- Does two jobs on a drone's frame: it tightens an arm clamp's bolt, and it is the foot for a slim post that holds a lid.
- The M3 bolt stands 6 mm out of the frame's upper plate, through a 3.4 mm hole.
- It pulls with about 1 kN.
- The post above has an M3 stud, 6 mm long, and seats on this piece's top face, 24 mm over the plate.
- A box wall passes 8.2 mm from the axis. With post and lid in place no socket key goes over the piece, so it has to be tightened from the side.
- Vibration in flight; thread lock is used. Wet at times.
- 60 a year.

It is a long round nut. The seat decides the diameter: at 8 mm, less its broken edge, it bears on 34 mm² round the plate's hole, so 1 kN gives 29 MPa. A nut only 5 mm across would have about 6 mm², and 164 MPa on it.

No socket gets over it once the post stands on top, so I drill two 3 mm holes right through it at half height, crossing at right angles, and a plain bar turns it.

One blind hole wouldn't be enough. Over about half of each turn it would face the box, whose wall is only 4.2 mm from the nut's side, and no bar gets in there. With two holes crossing, one of four mouths always faces outward. That leaves about 12 mm² at half height, where the bolt's 1 kN doesn't pass.

Each end is tapped 7.5 mm deep for a 6 mm thread, so neither bolt nor stud can bottom before the faces meet. The drilled holes end 1.25 mm from the bar's holes, which fits into 24 mm with little to spare. 6061 bar is strong enough, and the piece is tumbled, not anodised.

The model, in FreeCAD:

```python
"""Pillar nut."""

import math

import FreeCAD as App
import Part
from FreeCAD import Vector

M3 = 3
M3_CORE = 2.5
DRILL_POINT = 118
TOMMY_D = 3  # a bar in these holes tightens the nut
BREAK = 0.3
TAP_DEPTH, TAP_DRILL_DEPTH = 5.5, 6.5
PILLAR_D = 8
PILLAR_H = 24
PILLAR_THREAD = 7.5
PILLAR_DRILL = 8.5


def half_section(points):
    """The section of a turned piece, from (radius, z)."""
    corners = [Vector(r, 0, z) for r, z in points]
    return Part.Face(Part.makePolygon(corners + corners[:1]))


def blind_hole(d, depth, core, drill_depth):
    """A tapped or reamed hole from z = 0 downward, with the drilled hole under it."""
    point = core / 2 / math.tan(math.radians(DRILL_POINT / 2))
    section = half_section([(0, 0), (0, -drill_depth - point), (core / 2, -drill_depth), (core / 2, -depth), (d / 2, -depth), (d / 2, 0)])
    return section.revolve(Vector(0, 0, 0), Vector(0, 0, 1), 360)


def tapped_ends(length, depth=TAP_DEPTH, drill_depth=TAP_DRILL_DEPTH):
    """The two blind M3 holes of a post that stands on z = 0."""
    hole = blind_hole(M3, depth, M3_CORE, drill_depth)
    return [hole.translated(Vector(0, 0, length)), hole.rotated(Vector(0, 0, 0), Vector(1, 0, 0), 180)]


nut = Part.makeCylinder(PILLAR_D / 2, PILLAR_H)
nut = nut.makeChamfer(BREAK, [e for e in nut.Edges if isinstance(e.Curve, Part.Circle)])
for hole in tapped_ends(PILLAR_H, PILLAR_THREAD, PILLAR_DRILL):
    nut = nut.cut(hole)

tommy = Part.makeCylinder(TOMMY_D / 2, 2 * PILLAR_D, Vector(0, -PILLAR_D, PILLAR_H / 2), Vector(0, 1, 0))
for angle in (0, 90):  # they cross, so that one of four mouths always faces away from the box
    nut = nut.cut(tommy.rotated(Vector(0, 0, 0), Vector(0, 0, 1), angle))

result = nut
Part.show(result)
```
